An 80 mm square gearmotor of 2.3 kg hangs through a 90 x 90 mm opening in an iron bed, and its upright shaft turns a crank that swings a slide. This part carries it. Taking the shaft's axis as datum, the bed offers two machined pads, each 100 mm long in x and 22 mm wide, centred at y = ±61 mm. The motor has a 34 mm spigot, 3 mm high, and four M5 threads on a 94 mm circle at 45°. The crank's underside turns 13 mm above the pads. Its link pulls along y with up to 530 N, 34 mm above the pads. The place is dry; 40 a year.

The plate bridges the opening and must stay under the crank. At 9.53 mm thick it leaves about 3.5 mm below the turning crank.

The link's pull makes a moment of 530 x 0.034 = 18 N m. The weakest section runs through the centre hole, where 104 - 34.5 = 69.5 mm of width is left. Its modulus is 69.5 x 9.53²/6 = 1050 mm³, so the stress is at most 17 MPa in mild steel.

The outline, 104 x 144 mm, covers both pads. Four 6.6 mm holes at x = ±40, y = ±61 mm put M6 screws in the middle of the pads' width. A 34.5 mm hole centres the spigot, and four 5.5 mm holes take the motor's screws from above. The flat blank is cut and drilled, then zinc plated, with no milling.

CAD program (CadQuery, mm):

```python
"""Gearmotor plate."""

import cadquery as cq

GEAR_PLATE_T, GEAR_PCD = 9.53, 94
GEAR_PLATE_YS = (-61, 61)
GEAR_PLATE_BOLTS = [(x, y) for x in (-40, 40) for y in GEAR_PLATE_YS]

plate = (
    cq.Workplane("XY")
    .rect(104, 144)
    .extrude(GEAR_PLATE_T)
    .edges("|Z")
    .fillet(6)
)
plate = plate.cut(cq.Workplane("XY").circle(34.5 / 2).extrude(GEAR_PLATE_T))
plate = plate.cut(
    cq.Workplane("XY")
    .polarArray(GEAR_PCD / 2, 45, 360, 4)
    .circle(5.5 / 2)
    .extrude(GEAR_PLATE_T)
)
plate = plate.cut(
    cq.Workplane("XY")
    .pushPoints(GEAR_PLATE_BOLTS)
    .circle(6.6 / 2)
    .extrude(GEAR_PLATE_T)
)

result = plate
```
